The rating plate of an air tank has to be riveted on, but no hole may be made in the tank's wall. This part carries the plate.

- Tank: a steel cylinder, 762 mm outside diameter, to which the part is welded. Its long side runs along the tank's axis.
- Plate: 76 × 127 mm and 0.8 mm thick, the long side along the axis. It has four holes at 62 × 113 mm centres and must lie flat.
- Rivets: blind, 3.2 mm diameter and 8 mm long, set from the front after the tank is painted.
- There is no load beyond the plate and an occasional knock.
- The hall is damp; the part is painted together with the tank.
- Quantity: 600 a year.

The plate needs a flat seat with free room behind it. A shallow channel of 2.5 mm mild steel S235 gives both. It is laser cut with its holes and bent twice, with its two legs welded to the tank.

The face is 102 × 140 mm, so it frames the plate on every side and keeps the bends clear of it. It stands 20 mm off the tank's crown line, which leaves 17.5 mm behind the sheet. An 8 mm rivet through 3.3 mm of plate and bracket sticks out 4.7 mm before it is set, so it never comes near the wall.

The tank curves away beneath the face, so the legs are about 23 mm long, and their inner edges touch the cylinder along their whole length. The four holes are 3.4 mm, a close fit that lets the 3.2 mm rivets grip.

CAD program (FreeCAD, mm):

```python
"""Nameplate bracket."""

from math import sqrt
import FreeCAD as App
import Part
from FreeCAD import Vector

DIAMETER = 762
R_OUT = DIAMETER / 2
BRACKET_SIZE, BRACKET_WALL, BRACKET_RADIUS, BRACKET_HEIGHT = (102, 140), 2.5, 2.5, 20
RIVET_PITCH = (62, 113)
RIVET_HOLE = 3.4
BRACKET_LEG = BRACKET_HEIGHT + R_OUT - sqrt(R_OUT**2 - (BRACKET_SIZE[0] / 2 - BRACKET_WALL) ** 2)


def rounded_block(half, top, radius):
    """Block from the leg ends up to top, with its two long top edges rounded."""
    length = BRACKET_SIZE[1]
    block = Part.makeBox(2 * half, length, top + BRACKET_LEG, Vector(-half, -length / 2, -BRACKET_LEG))
    edges = [
        e for e in block.Edges
        if abs(e.CenterOfMass.z - top) < 0.001 and abs(abs(e.CenterOfMass.x) - half) < 0.001
    ]
    return block.makeFillet(radius, edges)


half = BRACKET_SIZE[0] / 2
outer = rounded_block(half, 0, BRACKET_RADIUS + BRACKET_WALL)
inner = rounded_block(half - BRACKET_WALL, -BRACKET_WALL, BRACKET_RADIUS)
bracket = outer.cut(inner)

for x in (-RIVET_PITCH[0] / 2, RIVET_PITCH[0] / 2):
    for y in (-RIVET_PITCH[1] / 2, RIVET_PITCH[1] / 2):
        hole = Part.makeCylinder(RIVET_HOLE / 2, BRACKET_WALL + 2, Vector(x, y, -BRACKET_WALL - 1))
        bracket = bracket.cut(hole)

result = bracket
Part.show(result)
```
